- Closes the lower end of a roller stand's leg and passes the leg's load to a levelling foot.
- The leg is a steel box tube, 80 × 40 mm outside with 2 mm walls and outer corners of 3 mm radius.
- The levelling foot has an M16 spindle in the leg's middle. It turns in a weld nut that sits on top of this part, inside the leg. The nut's pilot is 18.76 mm across and 1.8 mm long.
- Up to 1.2 kN comes down through the walls and goes out through the nut.
- The lower edge is at shoe height, on a floor that gets wet now and then.
- Quantity: 800 a year.

The load enters at the leg's walls and leaves at the middle, so the part bends across the leg's short side. Taken as a beam of 38 mm span, 1.2 kN gives 11.4 N m. A 6 mm plate, less its hole, has 61 mm of width and sees about 31 MPa, far below the 235 MPa of S235.

The outline copies the leg, 80 × 40 mm with 3 mm corners, so the plate sits flush and is welded to the tube's end.

An 18.8 mm hole in the middle takes the nut's pilot with 0.04 mm of play. This centres the nut while it is welded, and the spindle passes through. A laser strays about 0.1 mm either way in 6 mm steel, more than that play, so the hole must be ordered as 18.8 +0.2/0: the pilot then always goes in, with 0.24 mm of play at most. The hole needs no thread, so the laser finishes the part in one cut. Tumbling then takes the burr off the edges that shoes and hands meet.

The part in FreeCAD (millimetres):

```python
"""Leg plate."""

import FreeCAD as App
import Part
from FreeCAD import Vector

LEG = (80, 40)
WELD_NUT_HOLE = 18.8  # DIN 929, M16

thick = 6
corner_radius = 3

plate = Part.makeBox(LEG[0], LEG[1], thick, Vector(-LEG[0] / 2, -LEG[1] / 2, 0))
upright = [
    e for e in plate.Edges
    if abs(e.BoundBox.ZLength - thick) < 1e-6
]
plate = plate.makeFillet(corner_radius, upright)

hole = Part.makeCylinder(WELD_NUT_HOLE / 2, thick + 2, Vector(0, 0, -1))

result = plate.cut(hole)
Part.show(result)
```
